Between a printer's motor and its feed roller sits a loose gear wheel; that wheel is your part. Measure along its stud from the inner face of the stud's head.

The steel stud is 5 across, with an 8 mm head at 0 and the mounting plate at 8.7. A brass motor pinion with 17 teeth runs 24.55 away, and an acetal roller gear with 34 teeth 31.35 away. Both are module 0.8, 20°, and both distances include 0.15 of mesh play. The roller gear's teeth run from 0.2 to 5.7; the pinion's are wider.

Pulling labels puts about 9 N on the teeth at each mesh. At 100 mm of label a second the wheel makes about 1.5 turns a second, sometimes backwards. It should run quietly on a desk with no more than the grease of assembly. 50,000 a year.

The two distances settle the tooth count: 0.8 x (17 + 44) / 2 + 0.15 = 24.55, and with 34 teeth the same 44 gives 31.35.

I mould it in nylon, PA6. It then runs against brass on one side and acetal on the other, and never against its own kind, which would wear and squeak. The load is small: 9 N on teeth 5.5 wide is about 5 MPa at the root.

A solid disc would shrink unevenly and spoil the teeth. So there is a rim 2.2 thick under them, a 2 mm web in the middle of the width, and a hub 9 across.

The hub is 8 long, so the wheel stands steady on its stud, and the bore is 5.15. That leaves 0.7 of end play between head and plate. It takes up the stub that the gate leaves on the hub's end, which nobody then has to trim.

CAD program (FreeCAD, mm):

```python
"""Idler. z = 0 is its flush end, which faces the stud's head and is drawn 0.2 from it; the long end of the hub points to the plate."""

import FreeCAD as App
import Part
from FreeCAD import Vector
from math import acos, cos, pi, radians, sin, tan

DRAFT = 0.6
MODULE = 0.8
IDLER_TEETH = 44
BACKLASH = 0.16
GEAR_W = 5.5
IDLER_HUB = 8  # leaves room at the motor plate for its gate's stub
STUD_D = 5


def toothed(module, teeth, width):
    """A 20 degree involute wheel with one tooth along x."""
    pitch = module * teeth / 2
    base, root, tip = pitch * cos(radians(20)), pitch - 1.25 * module, pitch + module

    def involute(r):
        return tan(acos(base / r)) - acos(base / r)

    def on(r, side, k):
        half = (pi * module - BACKLASH) / 4 / pitch + involute(pitch) - involute(r)
        angle = 2 * pi * k / teeth + side * half
        return Vector(r * cos(angle), r * sin(angle), 0)

    edges = []
    for k in range(teeth):
        edges += [
            Part.Arc(on(root, -1, k), on(pitch, -1, k), on(tip, -1, k)).toShape(),
            Part.LineSegment(on(tip, -1, k), on(tip, 1, k)).toShape(),
            Part.Arc(on(tip, 1, k), on(pitch, 1, k), on(root, 1, k)).toShape(),
            Part.LineSegment(on(root, 1, k), on(root, -1, (k + 1) % teeth)).toShape(),
        ]
    return Part.Face(Part.Wire(edges)).extrude(Vector(0, 0, width))


def spur(teeth, hub, length):
    """A moulded wheel: rim, web in the middle, and a hub that is longer on one side."""
    rim = MODULE * (teeth - 2.5) - 4.4
    middle = GEAR_W / 2
    wheel = toothed(MODULE, teeth, GEAR_W)

    depth = middle - 1
    end = rim / 2 - depth * tan(radians(3))
    for z0, direction in ((0, 1), (GEAR_W, -1)):
        wheel = wheel.cut(
            Part.makeCone(rim / 2, end, depth, Vector(0, 0, z0), Vector(0, 0, direction))
        )

    slope = tan(radians(DRAFT))
    lower = Part.makeCone(hub / 2 - middle * slope, hub / 2, middle)
    upper = Part.makeCone(
        hub / 2, hub / 2 - (length - middle) * slope, length - middle, Vector(0, 0, middle)
    )
    return wheel.fuse(lower.fuse(upper)).removeSplitter()


bore = Part.makeCylinder((STUD_D + 0.15) / 2, IDLER_HUB + 2, Vector(0, 0, -1))
idler = spur(IDLER_TEETH, 9, IDLER_HUB).cut(bore)

result = idler
Part.show(result)
```
